Two of these sit on the front arms of a quadcopter. One holds a satellite module, 18 by 18 by 6 mm, which must see the sky. The other holds a buzzer, 12 mm across and 6.5 mm high. Make one shape for both.

Measure along the arm from the craft's centre, and up from the arm's top. A 6 mm post stands at 174 mm and carries a plate whose underside is 33 mm up. The plate's point ends at 179 mm. Propeller tips stand 47 mm up at rest, and about 38 mm at full thrust, when the arm bends.

Three motor leads run along the arm and past the post, in a bundle 15 mm wide and 8 mm high. They end in a plug 17 mm wide and 8 mm high, from 190 mm outward. The unit's own lead comes from the centre, with a plug 6 mm wide on it. The part slides down the post before the plate goes on, and no screws should be needed. 600 a year.

The module needs open sky, so its pocket lies beyond the plate's point, from 183 to 205 mm. It is 18.6 mm wide and open at the top, with its floor 24 mm above the arm. The rest is a hollow fairing that reaches back under the plate to 104 mm.

So much hollow shape at 600 a year suits nylon powder printing. PA12 also has the spring for a slit sleeve: a 5.9 mm bore grips the 6 mm post over 20 mm, with no screw.

A tunnel, 18 mm wide and 9.8 mm high, straddles the motor leads and their plug. The top stays 0.3 mm below the plate.

Two windows of 7.5 by 6.5 mm in the pocket's inner wall let a lead through with its plug on. The pocket leaves 4 mm behind the module for that lead. Its side walls are slit by 2.5 mm. The pocket has no catch and lies under the propeller, so the module and the buzzer are each glued to its floor.

The model, in FreeCAD:

```python
"""Front holder. A fairing under a front point of the plate; it straddles the motor leads and ends in an open pocket.
x runs along the arm from the craft's centre; z = 0 is 15.2 mm below the arm's top."""

import math

import FreeCAD as App
import Part
from FreeCAD import Vector

DIAGONAL = 800
REACH = DIAGONAL / 2
PLATE_T, ARM_T, POST_H, POST_D = 3, 10, 30, 6
Z_BOTTOM = 2.2  # the height of an M4 button head
Z_ARM = Z_BOTTOM + PLATE_T
Z_ARM_TOP = Z_ARM + ARM_T
Z_DECK = Z_ARM_TOP + PLATE_T
Z_TOP = Z_DECK + POST_H
PRINT_ROOM = 0.3  # what a printed face keeps clear of its neighbour
STAR_R = 174
WALL = 2
SLEEVE_GRIP, SLEEVE_SLIT, SLEEVE_WEB, LIGHT_SLEEVE_D = 0.1, 1, 3, 9  # slit sleeves spring open on their posts and slide on with about 20 N each
HOLDER_TOP = Z_TOP - PRINT_ROOM
HOLDER_PLAN = [(104, 21), (168, 15), (208, 12)]
HOLDER_SIDE = [(104, 35), (170, 31), (174, Z_ARM_TOP), (187, Z_ARM_TOP), (208, 35), (208, 45), (190, HOLDER_TOP), (104, HOLDER_TOP)]
TUNNEL_W, TUNNEL_TOP, POCKET_R, POCKET, POCKET_FLOOR, POCKET_SLIT, POCKET_SLIT_R = 18, 25, 196, 18.6, 39, 2.5, 198
POCKET_FROM = 183
WIRE_WAY = (7.5, 6.5)
UP = Vector(0, 0, 1)


def flipped(points):
    return [(x, -y) for x, y in points]


def polygon(points):
    """A face through the points, with sharp corners."""
    return Part.Face(Part.makePolygon(points + points[:1]))


def rounded(points, radius):
    """A face through the points, with every corner rounded."""
    corners = [Vector(x, y, 0) for x, y in points]
    arcs = []
    for before, corner, after in zip(corners[-1:] + corners[:-1], corners, corners[1:] + corners[:1]):
        a = (before - corner).normalize()
        b = (after - corner).normalize()
        half = a.getAngle(b) / 2
        setback = radius / math.tan(half)
        middle = corner + (a + b).normalize() * (radius / math.sin(half) - radius)
        arcs.append(Part.Arc(corner + a * setback, middle, corner + b * setback))
    edges = []
    for arc, following in zip(arcs, arcs[1:] + arcs[:1]):
        edges.append(arc.toShape())
        edges.append(Part.LineSegment(arc.EndPoint, following.StartPoint).toShape())
    return Part.Face(Part.Wire(edges))


def sleeve(outside, web, slit, height):
    """A sleeve round a post, on a web of this length toward -x; its slit points this many degrees from +x."""
    body = Part.makeCylinder(outside / 2, height)
    body = body.fuse(Part.makeBox(web, SLEEVE_WEB, height, Vector(-web, -SLEEVE_WEB / 2, 0)))
    body = body.cut(Part.makeCylinder((POST_D - SLEEVE_GRIP) / 2, height))
    gap = Part.makeBox(outside, SLEEVE_SLIT, height, Vector(0, -SLEEVE_SLIT / 2, 0))
    return body.cut(gap.rotated(Vector(0, 0, 0), UP, slit))


(start, wide), (knee, narrow), _ = HOLDER_PLAN
bulkhead, roof = POCKET_FROM - WALL, Z_TOP - WALL

holder = rounded(HOLDER_PLAN + flipped(HOLDER_PLAN[::-1]), 3).extrude(UP * Z_TOP)
side = polygon([Vector(x, -2 * wide, z) for x, z in HOLDER_SIDE])
holder = holder.common(side.extrude(Vector(0, 4 * wide, 0)))

# hollow from below
room = [(start - 1, wide - 3), (knee, narrow - WALL), (bulkhead, narrow - WALL - 1)]
hollow = polygon([Vector(x, y, 0) for x, y in room + flipped(room[::-1])])
holder = holder.cut(hollow.extrude(UP * roof))
holder = holder.cut(Part.makeBox(REACH / 4, TUNNEL_W, TUNNEL_TOP, Vector(STAR_R - REACH / 8, -TUNNEL_W / 2, 0)))
holder = holder.cut(Part.makeCylinder(POST_D / 2 + PRINT_ROOM, Z_TOP, Vector(STAR_R, 0, 0)))

grip = sleeve(LIGHT_SLEEVE_D, bulkhead - STAR_R + 1, 0, roof - TUNNEL_TOP - 1)
grip = grip.rotated(Vector(0, 0, 0), UP, 180).translated(Vector(STAR_R, 0, TUNNEL_TOP))
holder = holder.fuse(grip).removeSplitter()

pocket_end = POCKET_R + POCKET / 2
pocket_plan = [(POCKET_FROM, -POCKET / 2), (pocket_end, -POCKET / 2), (pocket_end, POCKET / 2), (POCKET_FROM, POCKET / 2)]
pocket = rounded(pocket_plan, 1).extrude(UP * Z_TOP).translated(UP * POCKET_FLOOR)
holder = holder.cut(pocket)
holder = holder.cut(Part.makeBox(POCKET_SLIT, 4 * wide, Z_TOP, Vector(POCKET_SLIT_R - POCKET_SLIT / 2, -2 * wide, POCKET_FLOOR)))

# wire ways
for y in (-POCKET / 2, POCKET / 2 - WIRE_WAY[0]):
    holder = holder.cut(Part.makeBox(POCKET_R - bulkhead, WIRE_WAY[0], WIRE_WAY[1], Vector(bulkhead, y, POCKET_FLOOR)))

result = holder.removeSplitter()
Part.show(result)
```
